Inside each joint's reducer, a thin steel cup is screwed to the output hub. Please design what goes between its screw heads and the cup.

The cup's boss is 40 mm across, 3 mm thick, with a 20 mm bore. Four M5 cap screws, heads 8.5 mm wide and 5 mm high, stand on a 30 mm circle at 30°, 150°, 210° and 330°. Each pulls with about 6 kN. Two 5 mm dowels pressed into the hub end 0.2 mm below the boss's face, on the same circle at 90° and 270°; they must not climb out.

A fast-turning part passes 7.7 mm above the boss; in the middle, within a radius of 7 mm, it comes down to 2.6 mm. Everything runs in grease. We build 20 machines a year with six joints each.

Two jobs: spread the screw load on a thin boss, and shut the dowels in. One ring does both. Four loose washers would leave the dowel holes open.

I make it 40 mm across, the same as the boss, with a 20.5 mm bore that stays clear of the boss's edge. It has four 5.5 mm holes for the screws and none at 90° and 270°, so plain metal covers the dowels.

Under each head the pressure is 6,000 / 33 = 182 MPa, which suits stainless 304 and would mark a soft washer. At 1 mm thick, washer and heads stand 6 mm high and leave 1.7 mm below the turning part.

The shape is flat, so it is laser-cut from sheet and tumbled to take off burrs that could get into the gear.

CAD program (CadQuery, mm):

```python
"""Cup washer."""

import math
import cadquery as cq

CLEAR = {3: 3.4, 4: 4.5, 5: 5.5, 6: 6.6, 8: 9}
CUP_BORE = 20
CUP_BOSS = 40
CUP_PCD = 30
CUP_SCREWS = (30, 150, 210, 330)
WASHER_T = 1


def sin(a):
    return math.sin(math.radians(a))


def cos(a):
    return math.cos(math.radians(a))


def around(d, angles):
    """Points on a circle, at these angles."""
    return [(d / 2 * cos(a), d / 2 * sin(a)) for a in angles]


CUP_HOLES = around(CUP_PCD, CUP_SCREWS)

result = (
    cq.Workplane("XY")
    .circle(CUP_BOSS / 2)
    .circle((CUP_BORE + 0.5) / 2)
    .pushPoints(CUP_HOLES)
    .circle(CLEAR[5] / 2)
    .extrude(WASHER_T)
)
```
